Four curved copper conductors join the twelve coils of a 480 V motor, and this part holds them in place and apart while they are welded and then covered with resin. It sits on twelve coil caps whose flat tops are the datum; each has a 3 mm hole, 14 mm deep, at a radius of 84.5 mm, every 30 degrees from 15. The conductors are strips 1 mm thick and 6 mm high, standing on edge at radii of 63.5, 67.5, 71.5 and 75.5 mm. A rotor 112.2 mm across must pass through the middle, and the casing's bore is 177 mm. It works at up to 130 °C; 1,500 a year.

Four concentric grooves do the holding, and moulding makes them all at once. PBT with 30 per cent glass keeps its shape in the heat. The plain grade burns, so the ring is moulded in a flame-retardant one, UL 94 V-0.

Each groove is 1.3 mm wide at its floor, 0.3 mm more than the strip, and opens upward with 0.8 degrees of draft. It is 6 mm deep, so the strips end flush with the ring's 8 mm height and whatever stands above them is free for welding. Between the grooves lie about 2.6 mm of solid plastic. The floor and the outer walls are 2 mm, close to the rest, so the ring cools evenly.

Twelve thin ears reach out from the floor to the caps. Under each a tapered peg, 2.9 mm at its root and 5 mm long, enters the cap's hole. The ears end at a radius of 87.7 mm, 0.8 mm inside the casing, and the ring's bore of 121.7 mm clears the rotor.

The model, in FreeCAD:

```python
"""Wiring ring."""

import math
import FreeCAD as App
import Part
from FreeCAD import Vector

TEETH = 12
TOOTH_STEP = 360 / TEETH
FIRST_TOOTH = TOOTH_STEP / 2  # the angle of the first cap's hole
PEG_X = 84.5
PEG_D = 2.9
PEG_L = 5
CAP_BOSS_D = 6.4
MOULD_DRAFT = 0.6
WIRING_FLOOR, WIRING_H, WIRING_WALL = 2, 8, 2
LINK_T = 1
LINK_PLAY = 0.3
LINK_R = {"U": 63.5, "V": 67.5, "W": 71.5, "star": 75.5}


def lean(height, angle):
    return height * math.tan(math.radians(angle))


def contour(corners):
    """A face through corners (r, z)."""
    points = [Vector(r, 0, z) for r, z in corners]
    return Part.Face(Part.makePolygon(points + points[:1]))


def slot(x1, x2, radius, height):
    """A slot along x with its end centres at x1 and x2."""
    edges = [
        Part.LineSegment(Vector(x1, -radius, 0), Vector(x2, -radius, 0)).toShape(),
        Part.Arc(Vector(x2, -radius, 0), Vector(x2 + radius, 0, 0), Vector(x2, radius, 0)).toShape(),
        Part.LineSegment(Vector(x2, radius, 0), Vector(x1, radius, 0)).toShape(),
        Part.Arc(Vector(x1, radius, 0), Vector(x1 - radius, 0, 0), Vector(x1, -radius, 0)).toShape(),
    ]
    return Part.Face(Part.Wire(edges)).extrude(Vector(0, 0, height))


def wiring_rims():
    wall = (LINK_T + LINK_PLAY) / 2 + WIRING_WALL
    return LINK_R["U"] - wall, LINK_R["star"] + wall


half, taper, (inner, outer) = (LINK_T + LINK_PLAY) / 2, lean(WIRING_H, MOULD_DRAFT), wiring_rims()
grooves = [corner for r in sorted(LINK_R.values(), reverse=True) for corner in ((r + half + taper, WIRING_H), (r + half, WIRING_FLOOR), (r - half, WIRING_FLOOR), (r - half - taper, WIRING_H))]
profile = contour([(inner, 0), (outer, 0), (outer - taper, WIRING_H), *grooves, (inner + taper, WIRING_H)])
ring = profile.revolve(Vector(0, 0, 0), Vector(0, 0, 1), 360)

tooth = slot(PEG_X - CAP_BOSS_D, PEG_X, CAP_BOSS_D / 2, WIRING_FLOOR)
tooth = tooth.cut(Part.makeCylinder(outer - 1, WIRING_FLOOR))
peg = Part.makeCone(PEG_D / 2 - lean(PEG_L, 1), PEG_D / 2, PEG_L, Vector(PEG_X, 0, -PEG_L))
tooth = tooth.fuse(peg)
teeth = [tooth.rotated(Vector(0, 0, 0), Vector(0, 0, 1), FIRST_TOOTH + i * TOOTH_STEP) for i in range(TEETH)]

result = ring.multiFuse(teeth).removeSplitter()
Part.show(result)
```
